Two limit switches stop a machine's height drive before it reaches its hard stops. They ride inside a welded steel box, past a fixed upright rod with a cam. Each switch needs a pad that holds it to the wall, in line with the cam.

The wall is 10 mm mild steel plate. The cam's axis runs parallel to it, 28 mm from its inner face. Measure along the wall from that axis. The switch is 16 mm thick and 34 mm high, and its body lies from 40 to 88 mm. Its roller points at the axis and must meet the cam centrally. Two holes for M4 x 20 screws pass through its thickness at 48 mm, 10 mm above and below the roller.

The cam has a radius of 14 mm and must pass freely. The switch weighs 0.1 kg and the box moves at 2.3 mm/s, so loads are slight. Expect oil mist and dust. Both pads are the same: 120 a year.

What matters here is the distance from the wall. The cam's axis is 28 mm away and half the switch takes 8 mm, so the pad must be 20 mm thick to bring the roller onto the cam's middle.

I saw it from 20 mm flat bar, 40 mm high and 48 mm long, and weld it to the wall. S235 suits both the weld and the slight load. The height leaves 3 mm above and below the switch.

Two M4 holes, 20 mm apart, take the switch's screws. A 20 mm screw passes 16 mm of switch and engages 4 mm, one diameter, which is enough for 0.1 kg. The holes are 15 mm deep and stay blind, so the wall behind is not drilled and the switch can be changed from inside.

Along the wall the pad runs from 34 to 82 mm from the cam's axis. The cam reaches 14 mm, so it passes with 20 mm to spare.

CAD program (FreeCAD, mm):

```python
"""Limit pad.

x points up from the roller's middle, y from the cam's axis to the wall.
z runs along the wall toward the cam; its zero lies 12 mm short of the cam's axis, so z = -36 is 48 mm from it.
"""

import FreeCAD as App
import Part
from FreeCAD import Vector

LIMIT_BAR_T = 20

LIMIT_HOLES = [(-10, -36), (10, -36)]

pad = Part.makeBox(40, LIMIT_BAR_T, 48, Vector(-20, 8, -70))
holes = [Part.makeCylinder(4 / 2, 15, Vector(x, 8, z), Vector(0, 1, 0)) for x, z in LIMIT_HOLES]

result = pad.cut(holes)
Part.show(result)
```
